Four of these tie together the two side plates of a hand-operated chain hoist and keep them apart. Yearly need: 24,000.

- The plates are 6 mm thick, with 50 mm between their inner faces and 10.2 mm holes.
- Outside each plate lies the 2.5 mm rim of a sheet cover, clamped by an M10 lock nut 11.4 mm high.
- The part must stand firmly in the gear-side plate while the sheave and guards are set in, and must not turn when either nut is tightened.
- The other plate has to slide on over all four at once.
- On one of the four, a loose sleeve with a 14.4 mm bore rolls between the plates as the chain brushes past.
- The hoist is used outdoors, in dust and splashes.

The plates need a fixed distance and a clamp, and one shouldered bolt gives both. Its 14 mm middle is 50 mm long, and each nut pulls its plate against a shoulder, so no separate spacer is needed. The same 14 mm leaves the sleeve 0.4 mm of play.

At 24,000 a year it is cold formed: 14 mm wire is extruded down at both ends and the M10 threads are rolled. 23MnB4 forms soft and is hardened afterwards, then zinc plated against the splashes.

The two seats differ. The one for the gear-side plate is knurled to 10.3 mm and pressed into the 10.2 mm hole, which holds the bolt upright and stops it turning. The other is 10.1 mm, so the second plate slides on.

Each thread runs to 46 mm from the middle. Plate, cover and nut end at 25 + 6 + 2.5 + 11.4 = 44.9 mm, so the nut's locking ring is fully engaged.

CAD program (CadQuery, mm):

```python
"""Stay bolt."""

import cadquery as cq

GAP = 25
PLATE = 6
SIDE = GAP + PLATE
STAY_D = 14
STAY_HOLE = 10.2


def stay_end(seat):
    return [(STAY_D, GAP), (seat, GAP), (seat, SIDE - 2), (9, SIDE - 1.5), (9, SIDE), (10, SIDE), (10, SIDE + 15), (8.4, SIDE + 16)]  # M10


STAY = [(d, -z) for d, z in stay_end(STAY_HOLE + 0.1)[::-1]] + stay_end(STAY_HOLE - 0.1)  # knurled where it is pressed into the gear plate

result = (
    cq.Workplane("XZ")
    .polyline([(0, STAY[0][1]), *((d / 2, z) for d, z in STAY), (0, STAY[-1][1])])
    .close()
    .revolve(360, (0, 0), (0, 1))
)
```
